- Housing of a drone's exchangeable camera payload, under the nose. It carries the gimbal and is removed with everything in it.
- Datum: the gimbal's vertical axis at the floor's underside; y to the tail, z up, mm.
- Floor above: flat, sealed by foam 1.5 thick, squeezed to 1.
- Four lugs hang from the floor with M3 threads at x ±75, y -14 and 30, z -6.4. Their faces look outward and 6° down.
- Gimbal: hangs on four rubber mounts, 10 across, M3, feet at (±42, ±32), z -86. A collar on it, 76 across, rises on the axis to z -82 and sways up to 2. Its 88 mm square body begins at z -91.
- Room: the floor's lip in front at y -62, the hull behind at y 64.
- Load: 2 kg at 3 g, about 60 N. Rain from all sides.
- Yearly need: 100.

Four screws must release the whole payload, and they must be reachable with the box in place. So they go in from the flanks, not from inside.

The box is sintered in PA12 with its mouth up and painted: bosses, seats and leaning walls come in one piece, without tooling. The walls are 2 mm thick, up to 2.8 mm at the slanting front corners and the bevel round the bottom and 3.4 mm where these meet, and the flanks lean in by 6°, parallel to the lugs. At each lug an 11 mm boss makes the flank 5 mm thick and bears flat on the lug; the screw's head sits in a recess 1.7 mm deep. The front pair lies nearer the load and carries 60 × 30 / 44 = 41 N, or about 20 N a screw.

The rim ends 1 mm under the floor, which sets the foam's squeeze. The bottom has an 80 mm hole, so the 76 mm collar can sway 2 mm before it touches. Four seats, 14 mm across and 4 mm thick, carry the rubber mounts. Countersunk screws hold these from below, because the gimbal's body starts only 1 mm under the box.

CAD program (build123d, mm):

```python
"""Belly box. The origin lies on the gimbal's axis, 334 under the floor's underside, which is the brief's z 0.
BOX_Y and the y of BOX_LUGS count from a point 178 behind that axis."""

import math
from build123d import *

WALL = 2
FLOOR_Z = 334
GASKET_GAP = 1
BOX_Y, BOX_Z, BOX_TOP, BOX_BOTTOM, BOX_CORNER = -178, 244, (161, 112), (143, 104), (21, 30)
BOX_CHAMFER = 7
BOX_LUGS, BOX_LUG, BOX_PAD, BOX_HEAD = [(x, y) for y in (-192, -148) for x in (58, -58)], (12, 14), 5, 1.7
DAMPER_SEAT, GIMBAL_DAMPERS = BOX_Z + 4, [(x, y) for x in (-42, 42) for y in (-32, 32)]
BOX_HOLE = 80
UP = (Align.CENTER, Align.CENTER, Align.MIN)


def both_sides(points):
    """A closed outline from its right half."""
    return [*points, *[(-x, y) for x, y in reversed(points) if x]]


BOX_LEAN = math.degrees(math.atan2((BOX_TOP[0] - BOX_BOTTOM[0]) / 2, FLOOR_Z - BOX_Z - BOX_CHAMFER))
BOX_FLANKS = [Pos(0, y, FLOOR_Z) * Rot(0, 0, 180 * (x < 0)) * Pos(BOX_TOP[0] / 2, 0) * Rot(0, 90 + BOX_LEAN, 0) * Pos(BOX_LUG[1] / 2, 0) for x, y in BOX_LUGS]
FLIP = Rot(180, 0, 0)


def box_outline(size, inset):
    x, y = size[0] / 2 - inset, size[1] / 2 - inset
    with BuildSketch() as outline:
        Polygon(*both_sides([(0, -y - 2), (x - BOX_CORNER[0], -y + 2), (x, BOX_CORNER[1] - y), (x, y)]), align=None)
        fillet(outline.vertices(), 10 - inset)
    return outline.sketch


def box_skin(inset):
    with BuildPart() as body:
        for size, z in (((BOX_BOTTOM[0] - 2 * BOX_CHAMFER, BOX_BOTTOM[1] - 4), BOX_Z + inset), (BOX_BOTTOM, BOX_Z + BOX_CHAMFER + inset / 2), (BOX_TOP, FLOOR_Z - GASKET_GAP)):
            with BuildSketch(Plane.XY.offset(z)):
                add(box_outline(size, inset))
        loft(ruled=True)
    return body.part


with BuildPart() as box:
    add(box_skin(0))
    add(box_skin(WALL), mode=Mode.SUBTRACT)
    with Locations([Pos(0, -BOX_Y) * flank for flank in BOX_FLANKS]):  # recessed screws in both flanks
        with Locations((0, 0, -BOX_PAD)):
            Cylinder(5.5, BOX_PAD - 1, align=UP)
        Cylinder(1.7, 2 * BOX_PAD, mode=Mode.SUBTRACT)
        Cylinder(3.2, 2 * BOX_HEAD, mode=Mode.SUBTRACT)
    with Locations([(x, y, BOX_Z) for x, y in GIMBAL_DAMPERS]):
        Cylinder(7, DAMPER_SEAT - BOX_Z, align=UP)
    with Locations([Pos(x, y, BOX_Z) * FLIP for x, y in GIMBAL_DAMPERS]):
        CounterSinkHole(1.7, 3.36, 5, 90)
    with Locations((0, 0, BOX_Z)):
        Cylinder(BOX_HOLE / 2, WALL, align=UP, mode=Mode.SUBTRACT)

result = box.part
```
